The ram is the sliding half of a ball-screw leg. It carries thrust from the nut to a universal joint: 900 N, push or pull, over a stroke of ±12 mm.

Distances are from the nut flange's face; "up" is towards the joint.

- **Nut:** flange 37 mm across; pilot 21.98 mm, 7 mm up; body 21 mm, 17 mm up. Four M4 threads on radius 15 mm, 60° either side of the pin's axis.
- **Screw:** 12 mm, reaches 42 mm up at most.
- **Joint pin:** axis 49.9 mm up, in two needle cups, 10 × 9 mm, inner ends 19.4 mm apart. Cross and washers fill 19 mm; the cross ends 5 mm below the axis and swings 8°.
- **Fixed guide:** bronze, 37.92 mm across, slides inside from 8 to 65 mm down.
- **Guide bush:** M40 × 1, 10 mm long, enters 88 mm down; its 37.98 mm nose reaches to 65 mm down.
- **Bellows** around it, 47 mm inside.
- Greased, damp air; 150 a year.

Thrust runs straight from the nut's seat to the fork, so only that end is thick. Below it, a 43 mm tube with a 38 mm bore carries just the guides and the end stop.

The bore slides on bronze with 0.08 mm of play, which a plated layer would eat into. Stainless 303 needs no plating and turns well. I turn bore, pilot and thread, then mill the fork.

- **Nut:** a 22 mm bore centres its pilot. Four M4 × 35 screws draw it up from 8 mm wells in the fork's floor, clear of the ears.
- **Screw end:** a 14 mm hole lets it rise; it stops 1.4 mm short of the floor.
- **Fork:** ears 16 × 9.5 mm, with seats reamed to 9.98 mm. Beside them, 900 / (2 × 9.5 × 6.0) = 8 MPa.
- **Thread end:** a relief groove 2.5 mm long gives the threading tool room to stop.
- **Fork end:** the outside tapers to 41.6 mm, which eases its edge under the bellows.

CAD program (build123d, mm):

```python
"""Ram. The nut flange's face, the brief's datum, lies at z = 214; z rises towards the joint."""

from build123d import *

BASE_T = 25
RING_Z = 293
SHIELD_T = 2
FOOT_R = 226
FOOT_OFF = 30.5
FOOT_RISE = 19
SEAT_L = 10
EAR_W, EAR_T, EAR_H, EAR_GAP, PIN_UP = 16, 9.5, 14.5, 19, 6.5  # forks
PIN_OFFSET = 7.5
CUP_D = 10
CUP_LEAD = 10.6
CUP_SEAT = CUP_D - 0.02
FOOT_PIN = SEAT_L + PIN_UP
STRUT_PIN = FOOT_PIN + PIN_OFFSET
FORK_FLOOR = STRUT_PIN + PIN_UP
SPAN = Vector(FOOT_R, -FOOT_OFF, RING_Z - FOOT_RISE).rotate(Axis.Z, 60) - Vector(FOOT_R, FOOT_OFF, BASE_T + FOOT_RISE)
TIE_ANGLES = (60, 120, 240, 300)
NUT_BORE = 21.5
NUT_TOP = 231
SCREW_ROOM = 14
NUT_SEAT = 214
PILOT_D = 22
PILOT_TOP = 221
NUT_R = 15
NUT_HOLE = 5
NUT_SINK = 8
NUT_SCREW_Z = 242.5
RELIEF = 2.5
BUSH_Z = 118
BUSH_LIP = 8
BUSH_M = 40
BUSH_THREAD = 10
RAM_D, RAM_BORE, RAM_Z, RAM_FLOOR = 43, 38, BUSH_Z + BUSH_LIP, SPAN.length - FORK_FLOOR
RAM_NOSE, RAM_TAPER = 41.6, 4  # eases its edge under the bellows
UP = (Align.CENTER, Align.CENTER, Align.MIN)


def steps(z, *lengths):
    """Outline (radius, height) of a stepped round from z: each length is (diameter, where it ends)."""
    points = []
    for d, end in lengths:
        points += [(d / 2, z), (d / 2, end)]
        z = end
    return points


def section(outside, inside=None):
    """Half section between two rising outlines."""
    inside = inside or [(0, outside[0][1]), (0, outside[-1][1])]
    with BuildSketch(Plane.XZ) as half:
        Polygon(*outside, *inside[::-1], align=None)
    return half.sketch


def polar(r, angles, z=0):
    return [Rot(Z=a) * Pos(r, 0, z) for a in angles]


def radial(r, angle, z):
    """A place on a round face, its z pointing outward."""
    return Rot(Z=angle) * Pos(r, 0, z) * Rot(Y=90)


def countersink(d):
    Cone(d / 2 - SHIELD_T, d / 2 + SHIELD_T, 2 * SHIELD_T, mode=Mode.SUBTRACT)


def fork(floor):
    """Two ears on a floor, with the needle cups' seats in line along its y."""
    with BuildPart() as ears:
        with GridLocations(0, EAR_GAP + EAR_T, 1, 2):
            Box(EAR_W, EAR_T, EAR_H, align=UP)
        with Locations(Pos(Z=PIN_UP) * Rot(X=90)):
            Hole(CUP_SEAT / 2)
        with Locations([radial(EAR_GAP / 2 + EAR_T, a, PIN_UP) for a in (90, 270)]):
            countersink(CUP_LEAD)
    return floor * ears.part


RAM_OUT = steps(RAM_Z, (RAM_D, RAM_FLOOR - RAM_TAPER)) + [(RAM_NOSE / 2, RAM_FLOOR)]
RAM_IN = steps(RAM_Z, (BUSH_M, RAM_Z + BUSH_THREAD), (BUSH_M + 0.4, RAM_Z + BUSH_THREAD + RELIEF), (RAM_BORE, NUT_SEAT), (PILOT_D, PILOT_TOP + 1), (NUT_BORE, NUT_TOP + 1), (SCREW_ROOM, RAM_FLOOR))

with BuildPart() as ram:
    revolve(section(RAM_OUT, RAM_IN), Axis.Z)
    add(fork(Pos(Z=RAM_FLOOR) * Rot(Z=90)))
    with Locations(polar(NUT_R, TIE_ANGLES, NUT_SCREW_Z)):
        Hole(NUT_HOLE / 2)
        Cylinder(NUT_SINK / 2, RAM_FLOOR - NUT_SCREW_Z, align=UP, mode=Mode.SUBTRACT)

result = ram.part
```
